This is the inner body of an SC fibre plug, 100,000 a year, used indoors. Measured from its front face, the port needs a 4.8 mm bore for its sleeve and two side ridges 6.7 across, with rear faces at 5.3 and catch grooves 5.3 across behind them. A 2.499 ferrule passes through to a 3.7 mm square hub, which rests at 6.3 under 8 N, slides 2 mm back and may roll 1.3 degrees when 0.4 back. A rear body enters from behind, with a 3.85 square spigot from 16.5 and two side barbs, 4.95 across and 2.4 wide, hooked 5 degrees at 18.7; they pull with 109 N. A sliding grip with a 6.8 x 5.6 bore surrounds it, fits one way up, pushes it forward at 11.2 through windows 2.7 wide, and pulls on the ridges' front faces at 4.3.

The body must latch, guide and snap together without screws, so I mould it in PBT-GF30 with two axial cores. They meet at a 1 mm wall that stops the hub, with a 2.9 hole for the ferrule.

Behind the wall the square pocket starts at 3.76 and widens with 0.5 degree of draft. With the hub 0.4 back, the play is 0.07 over flats of 3.2, or 1.3 degrees.

A round-ended slit from 7.0 to the rear leaves two arms, which spring about 0.5 over the barbs. The windows' rear edges lean 5 degrees to match the hooks, so a pull draws the arms in.

The nose would be 0.35 thick over the wide faces, too thin to fill, so it is slotted 2.2 wide there. The catch grooves have 0.25 radii at the ridges' roots. Two lugs, 2.6 wide and ramped in front, snap into the grip. Corner cuts of 1.3 on one side and 1.7 on the other let it in one way up.

The part in CadQuery (millimetres):

```python
"""SC housing."""

from math import radians, tan
import cadquery as cq

DRAFT, EDGE, FINE_EDGE, GAP = 0.5, 0.2, 0.1, 0.1
SLOPE = tan(radians(DRAFT))
SC_FRONT = 2.1  # behind the ferrule's tip
HOUSING_W, HOUSING_H, HOUSING_L = 6.7, 5.5, 20.8
FRONT_CORNERS, REAR_CORNERS, REAR_Z = (1.3, 1.7), (0.6, 0.6), 11.5  # plain and key side: it enters the grip one way only
NOSE_W, NOSE_BORE, FLOOR_CONE = 5.9, 4.8, 0.5  # the cone at the bore's floor backs the ridges
RELIEF_W, RELIEF_L = 2.2, 5.0  # ahead of its closed ring the nose is slotted, where it would be too thin to fill
RIDGE_Z, CATCH_Z, CATCH_L, CATCH_W, CATCH_R = 4.3, 5.3, 2.3, 5.3, 0.25
LUG_Z, LUG_END, LUG_LAND, LUG_H, LUG_W = 9.0, 11.2, 0.8, 0.35, 2.6
WALL_T, WALL_HOLE, POCKET_AF = 1.0, 2.9, 3.76
SLIT_W, SLIT_Z, SNAP_Z, SNAP_R = 2.8, 7.0, 18.7, 0.4
POCKET_Z = CATCH_Z + WALL_T
HUB_R = 0.25
HUB_HEAD_L = 2.7
SC_SPRING = dict(wire=0.5, outer=3.5, active_coils=7, free_length=10.3, fitted_length=7.5)  # 9 N mated
SPIGOT_AF = 3.85
BARB_W = 2.4
BARB_Z = 0.3
BARB_HOOK = 5
HUB_AT = SC_FRONT + POCKET_Z
SC_SPRING_AT = HUB_AT + HUB_HEAD_L
REAR_AT = SC_SPRING_AT + SC_SPRING["fitted_length"]
BARB_END = SC_FRONT + SNAP_Z - REAR_AT


def half_section(*points):
    """The section through (diameter, z) points that a round piece is revolved from."""
    return cq.Workplane("XZ").polyline([(d / 2, z) for d, z in points]).close()


def both_sides(depth, *points):
    """The prisms through (width, z) points, on +x and on -x, reaching depth to either side of the middle."""
    side = cq.Workplane("XZ").polyline([(w / 2, z) for w, z in points]).close().extrude(depth, both=True)
    return side.mirror("YZ", union=True)


def housing_section(corners, z=0.0):
    """A rectangle with cut corners, whose wide faces have draft from the middle."""
    x, y, (plain, keyed) = HOUSING_W / 2, HOUSING_H / 2, corners
    half = [(0, -y), (x - plain, (x - plain) * SLOPE - y), (x, plain - y), (x, y - plain), (x - keyed, y - (x - keyed) * SLOPE), (0, y)]
    other = [(-px, py) for px, py in reversed(half[1:-1])]
    return cq.Workplane("XY", origin=(0, 0, z)).polyline(half + other).close()


def housing_bore():
    """The room for the adapter's sleeve, the ferrule, the hub and the rear body, with the slots through the wide faces."""
    end = SLIT_W / 2 + (HOUSING_L - SLIT_Z) * SLOPE
    bore = half_section((0, 0), (NOSE_BORE, 0), (NOSE_BORE, CATCH_Z - FLOOR_CONE), (NOSE_BORE - 2 * FLOOR_CONE, CATCH_Z),
                        (WALL_HOLE, CATCH_Z), (WALL_HOLE, POCKET_Z), (0, POCKET_Z)).revolve()
    pocket = (
        cq.Workplane("XY", origin=(0, 0, POCKET_Z))
        .sketch().rect(POCKET_AF, POCKET_AF).vertices().fillet(HUB_R - FINE_EDGE).finalize()
        .extrude(HOUSING_L - POCKET_Z, taper=-DRAFT)
    )
    # the nose's reliefs, and the round-ended slit between the two arms
    reliefs = (
        cq.Workplane("XZ")
        .rect(RELIEF_W, RELIEF_L, centered=(True, False))
        .extrude(HOUSING_H, both=True)
        .edges("|Y").edges(">Z").fillet(2 * EDGE)
    )
    slit = (
        cq.Workplane("XZ")
        .polyline([(-SLIT_W / 2, SLIT_Z), (SLIT_W / 2, SLIT_Z), (end, HOUSING_L), (-end, HOUSING_L)]).close()
        .extrude(HOUSING_H, both=True)
        .edges("|Y").edges("<Z").fillet(SLIT_W / 2 - GAP)
    )
    return bore.union(pocket).union(reliefs).union(slit)


top = HOUSING_W + 2 * LUG_H
housing = housing_section(FRONT_CORNERS).extrude(REAR_Z)
housing = housing.union(housing_section(REAR_CORNERS, REAR_Z).extrude(HOUSING_L - REAR_Z))

# nose, and the grooves for the adapter's catches, rounded at the ridges' roots
housing = housing.cut(both_sides(HOUSING_H, (NOSE_W, 0), (top, 0), (top, RIDGE_Z), (NOSE_W, RIDGE_Z)))
grooves = (
    cq.Workplane("XZ")
    .polyline([(CATCH_W / 2, CATCH_Z), (HOUSING_W / 2, CATCH_Z), (HOUSING_W / 2, LUG_Z), (CATCH_W / 2, CATCH_Z + CATCH_L)]).close()
    .extrude(HOUSING_H, both=True)
    .edges("|Y").edges("<X").fillet(CATCH_R)
    .mirror("YZ", union=True)
)
housing = housing.cut(grooves)

# lugs that snap into the grip
housing = housing.union(both_sides(LUG_W / 2, (HOUSING_W, LUG_Z), (top, LUG_END - LUG_LAND), (top, LUG_END), (HOUSING_W, LUG_END)))
housing = housing.cut(housing_bore())

# a window in each arm, which springs over a barb of the rear body
window_l = BARB_END - BARB_Z
window = (
    cq.Workplane("YZ", origin=(SPIGOT_AF / 2, 0, SNAP_Z - window_l / 2))
    .sketch().rect(BARB_W + 2 * SNAP_R, window_l).vertices().fillet(SNAP_R).finalize()
    .extrude(HOUSING_W / 2, taper=-BARB_HOOK)
)
housing = housing.cut(window).cut(window.rotate((0, 0, 0), (0, 0, 1), 180))

result = housing
```
